On top of a sewer crawler's camera carrier sits a sealed lamp module. This part is its floor and carries what is inside; 300 a year. Coordinates: x forward, y left, heights above the carrier's deck.

- Deck: M4 threads at (9, ±13), a 12 mm wire hole at (21.5, 0), and a 40 mm O-ring round (9, 0) that needs a flat face.
- Housing: stands at height 3, outline x -31 to 44 and y ±43, screwed from below with M2.5 at (-6, ±39) and (28, ±39). Inside it is free over x -9 to 35, y ±33 and height 28; behind that it narrows to y ±20 at x -22. A 1.5 mm O-ring in its underside runs 1.9 mm outside this room and needs a flat face.
- Front lamp board: upright, its back at x 27, M2.5 screws at y ±17.5, height 17. LEDs at y ±25 give off about 2 W each.
- Rear camera: foot at height 10, M2 screws at (-10, -2) and (-10, -22).
- Rear lamp board: upright at x -14, M2 screws at y 4.3 and 19.7, height 17; its LED between them gives 1 W.
- 1 bar of water outside.

The floor must seal, position three devices and take their heat away, so I make plate and posts in one piece, milled from 6061 plate. No joint then lies between a post and the wet metal outside.

The plate is 3 mm thick, filling the space between deck and housing. Its underside stays flat for the deck's O-ring and has countersinks for the housing's screws.

Two posts, 8 x 15 mm, stand behind the front LEDs and take the board's screws. Over the 14 mm from LED height to the plate, each resists heat by 0.014 / (167 × 120e-6) = 0.7 K/W, so 2 W warms it by only 1.4 K.

At the rear, a low step at height 10 carries the camera. Beside it a taller post has a pad 6 mm high that touches the rear lamp board just behind its LED. The rest of that board stands 1.5 mm clear of the post. The wire hole is chamfered on the inside.

The part in build123d (millimetres):

```python
"""Lamp base. The carrier's deck lies at z = 43, so a height above the deck is z - 43."""

from functools import cache
from math import copysign
from build123d import *

PITCH = {2: 0.4, 2.5: 0.45, 3: 0.5, 4: 0.7, 5: 0.8, 6: 1, 8: 1.25}  # ISO 261 coarse
CLEARANCE = {2: 2.4, 2.5: 2.9, 3: 3.4, 4: 4.5, 5: 5.5, 6: 6.6}  # ISO 273 medium
SUNK_HEAD = 2.24  # ISO 10642: head over thread diameter
CARRIER_DECK = 43
DECK_HOLE = (21.5, 0)
DECK_HOLE_D = 12
DECK_SCREWS = [(9, 13), (9, -13)]
LAMP_REAR = -31
LAMP_FRONT = 44
LAMP_HALF = 43
LAMP_SPLIT = 46
LAMP_Z = 60
LAMP_PLAN = [(LAMP_REAR, -24, 8), (-12, -LAMP_HALF, 8), (LAMP_FRONT, -LAMP_HALF, 4), (LAMP_FRONT, LAMP_HALF, 4), (-12, LAMP_HALF, 8), (LAMP_REAR, 24, 8)]
LAMP_SCREWS = [(x, s * 39) for x in (-6, 28) for s in (1, -1)]
LAMP_BOARD_X = 27
LAMP_BOARD_HOLES = [(17.5, 0), (-17.5, 0)]
REAR_CAMERA_X, REAR_CAMERA_SIZE, REAR_CAMERA_SCREWS = -10, 14, [(-10, 10), (-10, -10)]
REAR_Y = 12  # the rear lamp stands so far to the left and the rear camera to the right, each behind a glass of its own
REAR_BOARD_X, REAR_BOARD_SIZE, REAR_LED, REAR_PAD = -14, (21, 23), (0, 1.5), 6  # the board lies on a pad so high, behind its LED
REAR_BOARD_HOLES = [(s * 7.7, REAR_LED[1]) for s in (1, -1)]
AXES = {"x": Vector(1, 0, 0), "y": Vector(0, 1, 0), "z": Vector(0, 0, 1)}
ORIGIN = ((0, 0),)
DOWN = (Align.CENTER, Align.CENTER, Align.MAX)


def plane(axis, at):
    """The sketch plane square to an axis; it is drawn in (y, z), (x, z) or (x, y)."""
    return {"x": Plane.YZ.offset(at), "y": Plane.XZ.offset(-at), "z": Plane.XY.offset(at)}[axis]


def seats(axis, at, out, spots=ORIGIN):
    """Places on a face, with z along the axis (out > 0) or against it."""
    face = plane(axis, at)
    return [Plane(face.from_local_coords(spot), face.x_dir, AXES[axis] * copysign(1, out)).location for spot in spots]


def outline(corners):
    """A polygon; a third number rounds that corner."""
    with BuildSketch() as sketch:
        Polygon(*[c[:2] for c in corners], align=None)
        for x, y, radius in (c for c in corners if len(c) > 2):
            fillet(sketch.vertices().sort_by_distance((x, y, 0))[0], radius)
    return sketch.sketch


def oblong(x0, x1, y0, y1, radius=0):
    with BuildSketch() as sketch, Locations(((x0 + x1) / 2, (y0 + y1) / 2)):
        Rectangle(abs(x1 - x0), abs(y1 - y0))
        if radius:
            fillet(sketch.vertices(), radius)
    return sketch.sketch


def pad(axis, start, end, *sketches, mode=Mode.ADD):
    for sketch in sketches:
        extrude(plane(axis, start) * sketch, amount=abs(end - start), dir=AXES[axis] * copysign(1, end - start), mode=mode)


def bore(axis, start, end, d, spots=ORIGIN, lead=0):
    """Holes from the face at start, with a 45 degree lead-in."""
    with Locations(*seats(axis, start, start - end, spots)):
        Cylinder(d / 2, abs(end - start), align=DOWN, mode=Mode.SUBTRACT)
        if lead:
            Cone(d / 2, d / 2 + lead, lead, align=DOWN, mode=Mode.SUBTRACT)


def tapped(axis, start, end, d, spots=ORIGIN, pitch=None, through=False):
    """Threads at their major diameter; under a blind one the core hole goes on."""
    pitch = pitch or PITCH[d]
    bore(axis, start, end, d, spots)
    if not through:
        bore(axis, start, end + copysign(1.6 * pitch, end - start), d - pitch, spots)


def countersunk(axis, start, end, screw, spots=ORIGIN):
    bore(axis, start, end, CLEARANCE[screw], spots, lead=(SUNK_HEAD * screw - CLEARANCE[screw]) / 2)


def about(centre, spots):
    return [(centre[0] + u, centre[1] + v) for u, v in spots]


@cache
def make_lamp_base():
    pedestal, post, half = LAMP_Z - REAR_CAMERA_SIZE / 2, (REAR_BOARD_X + 1.5, REAR_CAMERA_X + 5), REAR_BOARD_SIZE[0] / 2
    with BuildPart() as base:
        pad("z", CARRIER_DECK, LAMP_SPLIT, outline(LAMP_PLAN))
        pad("z", LAMP_SPLIT, LAMP_Z + 5, *[oblong(LAMP_BOARD_X - 8, LAMP_BOARD_X, s * 14.5, s * 29.5, 1) for s in (1, -1)])  # these carry the LEDs' heat away
        pad("z", LAMP_SPLIT, pedestal, oblong(*post, -REAR_Y - 13, REAR_Y))
        pad("z", LAMP_SPLIT, LAMP_Z + REAR_PAD / 2, oblong(*post, REAR_Y - half, REAR_Y + half))
        pad("x", post[0], REAR_BOARD_X, oblong(REAR_Y - half, REAR_Y + half, LAMP_Z - REAR_PAD / 2, LAMP_Z + REAR_PAD / 2))
        bore("z", LAMP_SPLIT, CARRIER_DECK, DECK_HOLE_D, [DECK_HOLE], lead=1)
        bore("z", LAMP_SPLIT, CARRIER_DECK, CLEARANCE[4], DECK_SCREWS)
        countersunk("z", CARRIER_DECK, LAMP_SPLIT, 2.5, LAMP_SCREWS)
        tapped("x", LAMP_BOARD_X, LAMP_BOARD_X - 8, 2.5, about((0, LAMP_Z), LAMP_BOARD_HOLES), through=True)
        tapped("z", pedestal, pedestal - 5.3, 2, about((0, -REAR_Y), REAR_CAMERA_SCREWS))
        tapped("x", REAR_BOARD_X, post[1], 2, about((REAR_Y, LAMP_Z - REAR_LED[1]), REAR_BOARD_HOLES), through=True)
    return base.part


result = make_lamp_base()
```
